Last gear of a small actuator's gearbox. It turns the lead screw, and the bearing that takes the screw's thrust sits on it. Datum: its face on the screw's collar; distances run rearward.

- Driving pinion: 16 teeth, module 0.3, 20°, hardened steel, 6.3 mm away, covering 0 to 1.5. Ratio 1.625 down.
- Screw: collar 3.4 mm in diameter; journal 1.98 mm with a flat 0.82 from the axis, which begins 0.15 from the collar.
- A fixed plate fills 1.65 to 2.45; the part passes through its 4.9 mm hole.
- Bearing inner ring: bore 4, outside 5.2, from 2.55 to 5.05. It may be 0.12 narrow, and is clamped from behind.
- The teeth turn in a barrel 9 mm wide inside.
- Stall: 72 mN·m and 110 N of thrust. The bearing may not creep.
- 20,000 pieces a year.

Gear and bearing seat are one piece, so the teeth run true to the bearing. It is turned from 16MnCr5, broached, hobbed and case-hardened, and the seat is ground last, after the heat has moved it.

The ratio asks for 26 teeth at module 0.3. The tip is 8.4 mm and clears the barrel by 0.3 mm. The teeth are 1.5 mm wide and carry 72 / 3.9 = 18.5 N at stall, before friction.

The hub is 4.8 mm where it passes the plate, and its end is the shoulder for the inner ring. The seat is 4.004 mm, a light press, so the ring doesn't creep. It ends at 4.85 mm, 0.2 mm inside the ring, so even a ring 0.12 mm narrow is clamped before the hub is touched. A flat in the 2 mm bore takes the torque, and its mouth is coned to clear the short round part of the journal at the collar.

The part in CadQuery (millimetres):

```python
"""Output gear. Its hub carries the bearing, and ends inside the narrowest ring; the lock nut clamps washer, ring and gear to the screw's collar"""

import math
import cadquery as cq

FUNNEL = 0.3
BEARING_X = 1.05
BEARING_BORE = 4
BEARING_W = 2.5
HUB_FIT = 0.004
HUB_SHORT = 0.2
HUB_D = 4.8
PLATE_T, GEAR_CLEAR, OUT_GEAR_W = 0.8, 0.15, 1.5
REAR_PLATE_X = BEARING_X + BEARING_W + 0.1
SHOULDER_X = REAR_PLATE_X + PLATE_T + GEAR_CLEAR + OUT_GEAR_W
HUB_SHOULDER, HUB_L = SHOULDER_X - BEARING_X - BEARING_W, SHOULDER_X - BEARING_X - HUB_SHORT
HUB_BORE = 2
HUB_MOUTH = 2.4
JOURNAL_PLAY = 0.02
FLAT_AT = 0.82
OUT_MODULE = 0.3
OUT_GEAR_TEETH = 26
PRESSURE_ANGLE = 20
OUT_BACKLASH = 0.04  # off both gears of the last stage
TOOTH_LEAD = 0.15


def turned(profile):
    """A round body about z from its half section, given as (diameter, z)."""
    return cq.Workplane("XZ").polyline([(d / 2, z) for d, z in profile]).close().revolve(360, (0, 0), (0, 1))


def tip_d(module, teeth, shift=0):
    return module * (teeth + 2 + 2 * shift)


def toothed(module, teeth, shift=0, backlash=0):
    """The outline of an involute spur gear with one tooth on +x."""
    angle = math.radians(PRESSURE_ANGLE)
    base, tip = module * teeth / 2 * math.cos(angle), tip_d(module, teeth, shift) / 2
    foot = tip - 2.25 * module
    half = (math.pi / 2 + 2 * shift * math.tan(angle) - backlash / module) / teeth + math.tan(angle) - angle
    rolls = [math.sqrt(max(r / base, 1) ** 2 - 1) for r in (foot, tip)]
    rolls = [rolls[0] + (rolls[1] - rolls[0]) * k / 4 for k in range(5)]
    flank = [(base * math.hypot(1, t), half - t + math.atan(t)) for t in rolls]

    def at(r, a):
        return r * math.cos(a), r * math.sin(a)

    root = flank[0][1]
    step = 2 * math.pi / teeth
    outline = cq.Workplane("XY").moveTo(*at(foot, -root))
    for k in range(teeth):
        middle = step * k
        rise = [at(r, middle - a) for r, a in flank]
        fall = [at(r, middle + a) for r, a in reversed(flank)]
        if foot < base:
            outline = outline.lineTo(*rise[0])
        outline = (
            outline.spline(rise[1:], includeCurrent=True)
            .threePointArc(at(tip, middle), fall[0])
            .spline(fall[1:], includeCurrent=True)
        )
        if foot < base:
            outline = outline.lineTo(*at(foot, middle + root))
        outline = outline.threePointArc(at(foot, middle + step / 2), at(foot, middle + step - root))
    return outline.close()


def d_bore(d, flat):
    corner = math.sqrt((d / 2) ** 2 - flat**2)
    return cq.Workplane("XY").moveTo(flat, corner).threePointArc((-d / 2, 0), (flat, -corner)).close()


GEAR_BORE = (HUB_BORE, FLAT_AT + JOURNAL_PLAY)


def gear_blank(seat):
    """Half section of the output gear's outside from its face on the collar to the hub's end; seat: the diameter in the bearing."""
    tip = tip_d(OUT_MODULE, OUT_GEAR_TEETH)
    return [(tip - 2 * TOOTH_LEAD, 0), (tip, TOOTH_LEAD), (tip, OUT_GEAR_W), (HUB_D, OUT_GEAR_W), (HUB_D, HUB_SHOULDER),
            (seat, HUB_SHOULDER), (seat, HUB_L - FUNNEL), (seat - FUNNEL, HUB_L)]


tip = tip_d(OUT_MODULE, OUT_GEAR_TEETH)
result = (
    toothed(OUT_MODULE, OUT_GEAR_TEETH, 0, OUT_BACKLASH)
    .extrude(OUT_GEAR_W)
    .cut(turned([(tip - 2 * TOOTH_LEAD, 0), (tip + 2 * TOOTH_LEAD, 0), (tip + 2 * TOOTH_LEAD, 2 * TOOTH_LEAD)]))
    .union(turned([(0, OUT_GEAR_W), *gear_blank(BEARING_BORE + HUB_FIT)[3:], (0, HUB_L)]))
    .cut(d_bore(*GEAR_BORE).extrude(HUB_L))
    .cut(turned([(0, 0), (HUB_MOUTH, 0), (0, HUB_MOUTH / 2)]))
)
```
